The wafer handler beside our grinder stands on a welded steel frame, and this is its corner upright. I'd like one part for all four corners, so 80 a year.

Take the post's foot as zero. Under it goes a steel foot plate with a levelling foot, whose axis is 42 mm in from both outer faces of the handler. The frame's top edge is at 1100 mm. Long rails, 50 high and 20 thick, meet the post at 0 to 50 and at 1050 to 1100. Cross ties of the same section meet its inner face, centred at 25 and 1030 at one end of the handler, and at 202 and 900 at the other.

The doors begin 52 mm in from the handler's end faces, and the shelves inside begin 42 mm in from its sides. The handler weighs about 180 kg with full cassettes; on an uneven floor two posts may carry it all. The air is clean, with a drip of water now and then.

On two posts, 180 kg puts about 900 N on each. Almost any section carries that, so the joints decide. Rectangular tube of 50 x 20 x 2 mm matches the rails and ties, gives flat faces to weld to, and keeps them all to one stock size.

The 50 mm side lies along the handler's length and ends 2 mm short of the door. The 20 mm side stays well clear of the shelves. The foot stands 32 and 17 mm off the tube's centre; with that bending the stress is about 25 MPa, far below the steel's 235.

It has no holes. The ties sit at different heights at the two ends of the handler, and since they are welded on, a plain tube suits every corner and can't be fitted the wrong way up. Making it is one square saw cut at each end, to 1100 mm. Mild steel welds easily, and the finished frame is powder-coated against the drips. The coat doesn't reach far inside, though. The foot plate closes the post's bottom, so water that dripped into an open top would stay there and rust it from within. A plastic plug therefore fills each post's 46 x 16 mm top opening, flush with the edge so that the frame still ends at 1100 mm. It's glued in after coating, once the post is dry inside.

The model, in CadQuery:

```python
"""Handler post."""

import cadquery as cq

SKIRT_Z = 50
SILL_Z = 1150
TUBE_W = 50
TUBE_H = 20
TUBE_WALL = 2


def frame_tube(length, w=TUBE_W, h=TUBE_H, wall=TUBE_WALL):
    """A sawn length of rectangular tube along z."""
    bore = (
        cq.Workplane("XY")
        .rect(w - 2 * wall, h - 2 * wall)
        .extrude(length)
        .edges("|Z")
        .fillet(1)
    )
    return (
        cq.Workplane("XY")
        .rect(w, h)
        .extrude(length)
        .edges("|Z")
        .fillet(wall + 1)
        .cut(bore)
    )


# A plastic plug is glued into the top, flush, after coating
result = frame_tube(SILL_Z - SKIRT_Z)
```
